- Insulates the cabinet side of a leaning steel wall; outdoor air of up to 55 C passes behind it, on its way to a condenser.
- Datum: middle of the wall's bottom edge; x right, u up the sheet.
- Wall: x ±222.7, u 0 to 439, with a 3 mm sealant bead in its side and top corners.
- Two steel rails, 430 long, cover u 166 to 189 and 371 to 394.
- Bracket feet stand on the rails, 1.8 mm off the wall: x -134 to -54, u 168 to 192 and 368 to 392; x 110 to 160, u 368 to 392.
- A bracket foot, 50 x 24, stands at (135, 125).
- Screw heads with 10 mm washers: x -201 and 169, u 160 and 360. Nuts, 8 across: x -150 and -30, u 24.
- Cable grommets, 19 across: (50, 40), (195, 95). Earth terminals: (10, 100), (-140, 100).
- Cable-tie mounts, 19 long: (-35, 300), (55, 340), (165, 60). Sealed rivet tails, 10 across: (15, 20), (205, 160).
- All of these are in place or must stay reachable.

Everything fixed to the wall must sit on bare steel, so the liner is one flat sheet with windows. I choose 3 mm self-adhesive closed-cell foam. It takes up no water and needs no fasteners through the wall. Die cutting makes the outline and all the openings in one stroke.

The sheet is 438 x 433 mm, which keeps its edges off the sealant beads. Two long slots leave at least 1 mm along the rails, and a 54 x 34 mm window clears the bracket foot. For the rails alone, slots 25 mm wide would do, but the feet that stand on the rails would then reach 2 mm over the foam and squeeze it from 3 to 1.8 mm. So both slots are 30 mm wide, cover u 165 to 195 and 365 to 395, and clear the feet by 3 mm.

The small fixings get only two sizes of round hole. Screws and nuts have 12 mm. Grommets, earth terminals, tie mounts and rivet tails have 26 mm, which leaves room for a ring lug or a cable tie and for some error in sticking the foam down.

The model, in build123d:

```python
"""Upper liner. Its origin, the middle of its lower edge, lies on the wall's face at u 3; y runs up the sheet, z into the cabinet."""

import math
from build123d import *

WIDTH = 450
DEPTH = 200
T = 0.8
TAB = 18
BEAD = 3
REAR_PLAY = 0.7  # each side, between the case and the rear panel's returns, for coats and bends
CASE_W = WIDTH - 2 * (T + REAR_PLAY)  # over the two sides
SIDE, FRONT, REAR = CASE_W / 2, -DEPTH / 2, DEPTH / 2
LEAN, KNEE_Y, KNEE_Z = 9, -19, 350
WALL_FLANGE_END = 415
RAIL_L = 430
RAIL_HEEL = 14
LINER_T, LINER_GAP = 3, 1
TUBE_PITCH = 25
ROW_PITCH = TUBE_PITCH * math.sin(math.radians(60))
PACK, PACKS = 50, 7
COIL_X, COIL_LENGTH = -191, PACK * PACKS
EVAPORATOR_Y, EVAPORATOR_Z, EVAPORATOR_TUBES, EVAPORATOR_LEAN = -54, 133, 7, 6  # its foot stands back, over the middle of the tray
CONDENSER_Y, CONDENSER_Z, CONDENSER_TUBES = 74, 460, 12
BELL_START = 5
CHEEK_SCREW = 10  # from the fins' end to the screws
OUTER_FAN_AT = (-90, 258)
FOOT = 24
INNER_FEET, OUTER_FEET = (180, 380), (24, -208)
OUTER_SCREWS = 120
COMPRESSOR_X = 90
ACCUMULATOR_OUT = 78
SUCTION_R = 20
CAPILLARY_R = 36.5
CAPILLARY_PITCH = 3
CAPILLARY_TURNS = 3.25
CAPILLARY_TIES = (180, 15)
TIE_SPANS = [int(CAPILLARY_TURNS - angle / 360) * CAPILLARY_PITCH for angle in CAPILLARY_TIES]
SUCTION_X = COMPRESSOR_X + ACCUMULATOR_OUT + 2 * SUCTION_R
BOX_AT, BOX_W, BOX_H, BOX_D = (137, 591), 130, 332, 55
BOX_Y = FRONT + T + BOX_D  # the inside of its floor
CARRIER_X = 135
CARRIER_W = 50
CARRIER_FEET = (125, INNER_FEET[1])
ANCHOR_REACH = 10
TRUNK_Y = -82
BOTH, BACK = (-1, 1), Rot(180, 0, 0)


def facing_front(x, z, y=FRONT):
    return Plane((x, y, z), x_dir=(1, 0, 0), z_dir=(0, -1, 0)).location


def facing_rear(x, z, y=REAR):
    return Plane((x, y, z), x_dir=(-1, 0, 0), z_dir=(0, 1, 0)).location


def facing_side(way, x, y, z):
    return Plane((x, y, z), x_dir=(0, way, 0), z_dir=(way, 0, 0)).location


def on_wall(x, along, warm=False):
    """A place on the partition's cold or warm face."""
    place = facing_front(x, KNEE_Z, KNEE_Y) * Rot(-LEAN if along > 0 else 0, 0, 0) * Pos(0, along)
    return place * Pos(0, 0, -T) * Rot(0, 180, 0) if warm else place


def tubes(count, from_top):
    """A coil's tubes in the order in which the refrigerant passes them, against the air."""
    front = [(-ROW_PITCH / 2, (k + 0.75) * TUBE_PITCH) for k in reversed(range(count))]
    back = [(ROW_PITCH / 2, (k + 0.25) * TUBE_PITCH) for k in range(count)]
    return front + back if from_top else back + front


OUTER_FOOT_HOLES = [on_wall(OUTER_FAN_AT[0] + s * OUTER_SCREWS / 2, along, True) for along in OUTER_FEET for s in BOTH]
EVAPORATOR_FOOT, CONDENSER = facing_side(1, COIL_X, EVAPORATOR_Y, EVAPORATOR_Z), facing_side(1, COIL_X, CONDENSER_Y, CONDENSER_Z)
EVAPORATOR = EVAPORATOR_FOOT * Rot(0, 0, EVAPORATOR_LEAN)
COIL_END = Pos(0, 0, COIL_LENGTH)
COIL_MIDDLE = COIL_X + COIL_LENGTH / 2
EVAPORATOR_RUN, CONDENSER_RUN = tubes(EVAPORATOR_TUBES, True), tubes(CONDENSER_TUBES, False)
EVAPORATOR_IN, EVAPORATOR_OUT, CONDENSER_IN, CONDENSER_OUT = ((coil * COIL_END * Pos(*run[k], BELL_START)).position
                                                              for coil, run in ((EVAPORATOR, EVAPORATOR_RUN), (CONDENSER, CONDENSER_RUN)) for k in (0, -1))
CHEEK_SCREW_X = [COIL_MIDDLE + s * (COIL_LENGTH / 2 + CHEEK_SCREW) for s in BOTH]
CONDENSER_SCREWS = [on_wall(x, along) for x in CHEEK_SCREW_X for along in (160, 360)]
UPPER_LINER = on_wall(0, LINER_T)
CAPILLARY_COIL = facing_side(1, SUCTION_X, CONDENSER_OUT.Y - CAPILLARY_R, EVAPORATOR_IN.Z + CAPILLARY_R) * BACK
COIL_TIES = [CAPILLARY_COIL * Rot(0, 0, angle) * Pos(CAPILLARY_R, 0, span / 2 + angle / 360 * CAPILLARY_PITCH) for angle, span in zip(CAPILLARY_TIES, TIE_SPANS)]
BOX_LEFT = BOX_AT[0] - BOX_W / 2
BOX_BOTTOM = BOX_AT[1] - BOX_H / 2
MAINS_GROMMETS = [Pos(86, TRUNK_Y, BOX_BOTTOM) * BACK, on_wall(50, 40, True)]
SENSOR_GROMMET = on_wall(195, 95, True)
WALL_GROMMETS = [MAINS_GROMMETS[1], SENSOR_GROMMET]
UPRIGHT = Rot(0, 0, 90)  # a lead lies along the x axis of its bridge or anchor
ANCHORS = [on_wall(-35, 295), on_wall(55, 335), on_wall(-22, -105, True), on_wall(5, 20, True) * UPRIGHT, on_wall(170, 60) * UPRIGHT,
           on_wall(182, -15) * UPRIGHT, on_wall(195, 160, True) * UPRIGHT,
           on_wall(COIL_TIES[0].position.X, COIL_TIES[0].position.Z - KNEE_Z, True) * UPRIGHT.inverse()]
EARTH_STUDS = [facing_front(186, 480, BOX_Y), facing_front(108, 470, BOX_Y), facing_front(122, 729, BOX_Y),  # supply, outdoor motors, inner fan
               facing_side(-1, BOX_LEFT, -62, 450), on_wall(10, 100), facing_rear(10, 440, FRONT + T),  # bonds from the box to partition and cover
               on_wall(-10, -220, True), facing_front(-10, 130, REAR - T),  # from the partition to the rear panel
               on_wall(-140, 100), facing_side(1, T - SIDE, -55, 400),  # from the partition to the left side
               Pos(150, -70, BOX_BOTTOM) * BACK, facing_side(-1, SIDE - T, -65, 365)]  # and from the box to the right side


def pierce(origin, places, d, reach=4):
    """Holes at places of the product, in the piece whose origin is given."""
    with Locations(*[origin.inverse() * place for place in places]):
        Cylinder(d / 2, 2 * reach, mode=Mode.SUBTRACT)


with BuildPart() as liner:
    with BuildSketch():
        Rectangle(CASE_W - 3 * BEAD, WALL_FLANGE_END + TAB, align=(Align.CENTER, Align.MIN))
        with Locations((CARRIER_X, CARRIER_FEET[0] - LINER_T)):
            RectangleRounded(CARRIER_W + 4, FOOT + 10, 2, mode=Mode.SUBTRACT)
        with Locations(*[(0, along - LINER_T) for along in INNER_FEET]):  # centred on the feet, which overhang the rails
            RectangleRounded(RAIL_L + LINER_GAP, 2 * (RAIL_HEEL + LINER_GAP), LINER_GAP, mode=Mode.SUBTRACT)
    extrude(amount=LINER_T)
    pierce(UPPER_LINER, CONDENSER_SCREWS + OUTER_FOOT_HOLES, 12)
    pierce(UPPER_LINER, [*WALL_GROMMETS, EARTH_STUDS[4], EARTH_STUDS[8], *[place * Pos(0, ANCHOR_REACH / 2) for place in ANCHORS]], 26)

result = liner.part
```
